A small lever turns a drone's foam elevon when a pushrod pulls it. The rod's clevis has a slot 2.3 mm wide and a 1.5 mm pin, which must stand exactly 28 mm above the hinge line to match the servo's 28 mm arm. The lever is glued into the elevon's upper side, where the foam's surface lies 8 to 10 mm above the hinge line; a pocket may reach from 8 to 38 mm behind the hinge and down to 2 mm above it. The servo can give 0.6 N m at its peak and 0.2 N m for long. The foam tears at an estimated 0.67 MPa. Each aircraft has two, making 200 a year, out in sun and dust.

At its peak the servo pulls 0.6 / 0.028 = 21 N, which is little for nylon but a good deal for foam. So the base sets the size. It is 14 × 24 mm, long in the direction of the pull, and sits 3 mm above the hinge line. The moment there is 21 N × 25 mm = 0.53 N m, which puts 0.4 MPa on the glued floor alone; the pocket's walls help too.

Above the base a blade 2 mm thick runs freely in the clevis. It leans forward from the base, because the 1.75 mm pin hole must lie straight over the hinge line, ahead of the pocket. With equal arms the elevon then follows the servo one to one. A cone, 13 mm wide at its foot, braces the thin blade sideways.

Printing in PA12 powder makes base, cone and blade in one piece without tools.

CAD program (CadQuery, mm):

```python
"""Horn. About the hinge line."""

import cadquery as cq

ARM_R = 28
HORN_BASE, HORN_SEAT = (-7, 7, -34, -10), 3
CLEVIS_PIN = 1.5

x0, x1, y0, y1 = HORN_BASE
base = (
    cq.Workplane("XY", origin=((x0 + x1) / 2, (y0 + y1) / 2, HORN_SEAT))
    .rect(x1 - x0, y1 - y0)
    .extrude(11 - HORN_SEAT)
    .edges("|Z")
    .fillet(4)
)

cone = cq.Workplane(obj=cq.Solid.makeCone(6.5, 3, 11, pnt=cq.Vector(0, -18, 11)))

arm = (
    cq.Workplane("YZ")
    .polyline([(-32, 10), (-11, 10), (7, ARM_R + 3.5), (-12, ARM_R + 3.5)])
    .close()
    .extrude(1, both=True)
)
arm = arm.edges("|X").edges(">Y").fillet(3)
arm = arm.edges("|X").edges(">Z").edges("<Y").fillet(6)

pin_hole = (
    cq.Workplane("YZ", origin=(-5, 0, ARM_R))
    .circle((CLEVIS_PIN + 0.25) / 2)
    .extrude(10)
)

result = base.union(cone).union(arm).cut(pin_hole)
```
